- The face that a ceiling vehicle's rubber buffer meets at the end of its track.
- Datum: the top of the track's ledges, at the middle of the slot between them. The slot is 166 mm wide.
- Buffer: 36 mm across, centred 2 mm above the datum, straying up to 2.3 mm sideways.
- Support: an end stop's upright leg, from 0 to 50 mm above the datum and 10 mm thick. It has 6.6 mm holes 34 mm up, at ±18 mm, for M6 × 20 screws from behind.
- Load: 105 kg at 0.3 m/s, 4.7 J, rarely.
- The rubber must not be cut. Cleanroom air.
- 400 a year.

Nearly half of the buffer's face lies below the ledges, where the end stop does not reach. The striker hangs down into the slot to meet it.

It is a plain piece of 6063 flat bar, 60 × 10 mm, sawn 72 mm long. It extends from 22 mm below the ledges to 50 mm above, level with the top of the support. The buffer's lower edge is at −16 mm, so 6 mm remains under it, and 12 mm on each side, or 9.7 mm when it strays. The rubber therefore never bears on an edge.

Two M6 threads go right through. The screws cross the 10 mm leg and fill the striker's 10 mm without standing out toward the buffer. The holes sit 34 mm above the ledges, beyond the buffer's upper edge at 20 mm, so the rubber presses on solid metal.

The model, in CadQuery:

```python
"""Striker. Reaches down from the end stop into the slot, where it meets the buffer's whole face.

The origin lies in the middle of the bar, 14 above the ledges; z is up.
"""

import cadquery as cq

STRIKER, STRIKER_Z, STRIKER_SCREWS = (60, 10, 72), 14, [(-18, 34), (18, 34)]  # heights from the ledge

result = (
    cq.Workplane("XZ")
    .box(STRIKER[0], STRIKER[2], STRIKER[1])
    .pushPoints([(x, z - STRIKER_Z) for x, z in STRIKER_SCREWS])
    .circle(6 / 2)
    .cutThruAll()
)
```
